A drone's battery slides into the tail as a closed case. This is the case's upper half. Measure from the middle of the nose at the seam; seen from ahead, x right, y back, z up.

- The tray below is 28 wide and 90 long. Four tongues inside its side walls rise up to 1.5 above the seam. Its screw bosses, for 1.4 mm screws from above, are at (±10.2, 3.7) and (±10.4, 86.3).
- The hull's doorway is 28.6 wide and its top is at z 9.8. The pack must find it without care.
- Cells with foam on top fill y 24 to 74 up to z 8.5.
- A socket, 12 wide, y 1 to 8, top z 3.2, takes four blades through the nose and is pushed back by them.
- A USB-C port opens in the right side at y 15, z 0. The charging module's board under it, 24 wide and y 9.5 to 20.5, is glued in the tray with its top at z -1.63.
- A thumb latch, 10 wide, y 75.7 to 88.6, rises through the top. A spring lifts its 12.6 mm wide flanges with 3.3 N against z 8.5.
- The latch opening must not lead to the cells. The tray has a bulkhead at y 74.25 to 75.3, which rises to the seam. 50,000 a year.

Height is the tight measure: foam up to 8.5 and a doorway at 9.8. A 1 mm roof puts the top at 9.5, with 0.3 mm to spare. ABS moulds well at that thickness and costs little.

The nose slopes in by 1 mm on top and sides, so it centres itself in the doorway. The blades' window and the USB port are half-holes in the rim, and draw straight from the mould.

The latch has a window of 10.3 x 13.2 mm, 0.15 mm free all round. It is narrower than the latch's flanges, so the roof itself is their upper stop. A bulkhead behind the cells closes off the space under that window.

Two ribs hold the socket down, and a cross rib just behind it shares the push of the plug. Two more ribs hold the charging board down. They reach past the seam to z -1.63, because ribs that ended at the seam would miss the board by 1.63 mm and leave a levered USB plug to the glue alone.

The screw heads sink into deep wells, so nothing stands above the roof, and each bears on 1.1 mm of plastic close to the seam. The side walls stay plain inside, where the tongues enter.

The bosses round these wells fill the lid's corners and run straight into both walls. Round bosses of 5.5 mm would leave pockets under 0.8 mm wide and some 8 mm deep, and the front two a slit of 0.05 mm to the side wall. Mould steel that thin would soon break. The solid corners are up to some 2.8 mm thick and may sink a little, which takes nothing from the play in the doorway.

The model, in CadQuery:

```python
"""Battery lid, in the drone's frame: the brief's datum lies at (0, -20, 21)."""

import math
import cadquery as cq

RIB = 1.05
RIB_DRAFT = 0.6
GAP = 0.1
COVER_T = 1.1
SMALL = (1.4, 1.1, 1.6, 3.1, 3.2)
PACK_HALF = 14
PACK_FROM = -20
PACK_TO = 70
PACK_Z = 21
PACK_H = 19
PACK_WALL = 1
PACK_LEAD_IN = 1
LEAD_IN_ANGLE = 30
PACK_SCREWS = [(10.2, -16.3), (10.4, 66.3)]
CELL = (25, 50, 7.5)
CELL_Y = 29
LATCH_W = 10
LATCH_SPAN = (55.7, 68.6)
LATCH_PLAY = 0.15
CHARGER_Y = -5
CHARGER_RIB_X = 5.8
USB_W, USB_H = 8.94, 3.26  # USB-C receptacle
PLUG_W = 12
PLUG_H = 6.4
PLUG_PITCH = 2.5
PLUG_BLADE = (0.6, 5.6, 3)
SOCKET_L = 7
PACK_ROOF = PACK_Z + PACK_H / 2


def tan(degrees):
    return math.tan(math.radians(degrees))


def round_about(corners):
    """Each corner with the unit vectors toward its two neighbours, and its radius."""
    points = [cq.Vector(*c[:2]) for c in corners]
    for k, here in enumerate(points):
        back = (points[k - 1] - here).normalized()
        on = (points[(k + 1) % len(points)] - here).normalized()
        yield here, back, on, (*corners[k], 0)[2]


def profile(corners, plane="XY", offset=0):
    """A closed wire through corners (x, y) or (x, y, radius)."""
    runs = []
    for here, back, on, r in round_about(corners):
        if r:
            half = back.getAngle(on) / 2
            reach = r / math.tan(half)
            middle = here + (back + on).normalized() * (r / math.sin(half) - r)
            runs.append([here + back * reach, middle, here + on * reach])
        else:
            runs.append([here])
    start = runs[0][0]
    path = cq.Workplane(plane).workplane(offset=offset).moveTo(start.x, start.y)
    for k, run in enumerate(runs):
        if k:
            path = path.lineTo(run[0].x, run[0].y)
        if len(run) > 1:
            path = path.threePointArc((run[1].x, run[1].y), (run[2].x, run[2].y))
    return path.close()


def inset(corners, by):
    """Anticlockwise corners moved inward by one distance."""
    moved = []
    for here, back, on, r in round_about(corners):
        a, b = cq.Vector(back.y, -back.x), cq.Vector(-on.y, on.x)
        p = here + (a + b) * (by / (1 + a.dot(b)))
        moved.append((p.x, p.y, r and max(r - by * math.copysign(1, on.cross(back).z), 0.2)))
    return moved


def symmetric(right):
    """A right half, listed anticlockwise, with its mirror image."""
    return [*right, *((-c[0], *c[1:]) for c in reversed(right) if c[0])]


def oblong(x0, x1, y0, y1, r=0):
    return [(x0, y0, r), (x1, y0, r), (x1, y1, r), (x0, y1, r)]


def lofted(sections):
    return cq.Workplane(obj=cq.Solid.makeLoft([s.val() for s in sections], True))


def prism(corners, z0, z1, draft=RIB_DRAFT, plane="XY"):
    """True to its corners at z0, and growing by the draft toward z1."""
    grown = inset(corners, -abs(z1 - z0) * tan(draft))
    return lofted([profile(corners, plane, z0), profile(grown, plane, z1)])


def rib(x0, x1, y0, y1):
    """The plan of a rib along x (y0 == y1) or along y (x0 == x1)."""
    if y0 == y1:
        return oblong(x0, x1, y0 - RIB / 2, y1 + RIB / 2)
    return oblong(x0 - RIB / 2, x1 + RIB / 2, y0, y1)


def pairs(points):
    return [(side * x, y) for x, y in points for side in (1, -1)]


def pack_body(depth):
    """The upper half of the case; its nose is bevelled all round, to find the doorway."""
    run, top = PACK_LEAD_IN / tan(LEAD_IN_ANGLE), PACK_H / 2
    plan = symmetric([(PACK_HALF - PACK_LEAD_IN, PACK_FROM), (PACK_HALF, PACK_FROM + run), (PACK_HALF, PACK_TO, 2)])
    bevel = [(PACK_FROM + run + 1 / tan(LEAD_IN_ANGLE), top + 1), (PACK_FROM - run, top - 2 * PACK_LEAD_IN)]
    elevation = [
        *((y, PACK_Z + z) for y, z in bevel),
        *((y, PACK_Z - z) for y, z in bevel[::-1]),
        (PACK_TO + 5, PACK_Z - top - 1),
        (PACK_TO + 5, PACK_Z + top + 1),
    ]
    body = prism(inset(plan, depth), PACK_Z, PACK_ROOF - depth, -RIB_DRAFT)
    return body.intersect(profile(inset(elevation, depth), "YZ").extrude(20, both=True))


def pack_ports():
    """The flared window for the plug's blades, and the charging port in the right side."""
    w, h = 2 * PLUG_PITCH - 0.4, PLUG_BLADE[2] / 2 + 0.5
    window = oblong(-w, w, PACK_Z - h, PACK_Z + h, 0.6)
    flare = ((-0.3, 0.6), (0.6, 0), (PACK_WALL + 0.3, 0))
    usb_w, usb_h = USB_W / 2 + 0.15, USB_H / 2 + 0.15
    port = oblong(CHARGER_Y - usb_w, CHARGER_Y + usb_w, PACK_Z - usb_h, PACK_Z + usb_h, usb_h - 0.2)
    return [
        lofted([profile(inset(window, -grow), "XZ", -(PACK_FROM + along)) for along, grow in flare]),
        prism(port, PACK_HALF - PACK_WALL - 0.3, PACK_HALF + 1, 0, "YZ"),
    ]


def pack_half(features):
    """The upper half of the case with its ribs. A bulkhead shuts the room of cells and module off from the latch's."""
    inner = PACK_FROM + PACK_WALL
    board = PACK_Z - USB_H / 2
    behind_socket = inner + SOCKET_L + RIB / 2 + GAP
    bulkhead = CELL_Y + CELL[1] / 2 + RIB / 2 + 0.25
    inside = (
        prism(rib(3.2, 3.2, inner - 0.5, behind_socket), PACK_Z + PLUG_H / 2, PACK_ROOF)
        .mirror("YZ", union=True)
        .union(prism(rib(-PLUG_W / 2 - 1, PLUG_W / 2 + 1, behind_socket, behind_socket), PACK_Z + 2, PACK_ROOF))
        .union(prism(rib(-PACK_HALF, PACK_HALF, bulkhead, bulkhead), PACK_Z, PACK_ROOF))
        .union(features)
        .intersect(pack_body(PACK_WALL / 2))
    )
    # Added untrimmed, since the lid's two reach past the seam to the charging board
    charger_ribs = prism(
        rib(CHARGER_RIB_X, CHARGER_RIB_X, behind_socket, CHARGER_Y + 3), board, PACK_ROOF - PACK_WALL / 2
    ).mirror("YZ", union=True)
    half = pack_body(0).cut(pack_body(PACK_WALL)).union(inside).union(charger_ribs)
    for port in pack_ports():
        half = half.cut(port)
    return half


def corner_boss(at, r):
    """Round toward the room, and solid to both walls of its corner, so that the mould needs no thin steel there."""
    x, y = at[0] - r, at[1]
    if y < CELL_Y:
        plan = [(x, PACK_FROM), (PACK_HALF, PACK_FROM), (PACK_HALF, y + r), (x, y + r, r)]
    else:
        plan = [(x, y - r, r), (PACK_HALF, y - r), (PACK_HALF, PACK_TO), (x, PACK_TO)]
    return prism(plan, PACK_Z, PACK_ROOF)


def lid_openings():
    """The latch's window and the screw wells."""
    window = inset(oblong(-LATCH_W / 2, LATCH_W / 2, *LATCH_SPAN, 1), -LATCH_PLAY)
    floor = PACK_Z + COVER_T
    h = PACK_ROOF + 1 - floor
    wells = [
        cq.Workplane(obj=cq.Solid.makeCone(well / 2, well / 2 + h * tan(0.5), h, cq.Vector(x, y, floor)))
        for x, y in pairs(PACK_SCREWS)
    ]
    return [prism(window, PACK_ROOF - PACK_WALL, PACK_ROOF + 1), *wells]


_, _, clear, well, _ = SMALL
front, rear = (corner_boss(at, well / 2 + 1.2) for at in PACK_SCREWS)
lid = pack_half(front.union(rear).mirror("YZ", union=True))
for opening in lid_openings():
    lid = lid.cut(opening)
lid = lid.cut(
    cq.Workplane("XY", origin=(0, 0, PACK_Z)).pushPoints(pairs(PACK_SCREWS)).circle(clear / 2).extrude(2)
)

result = lid
```
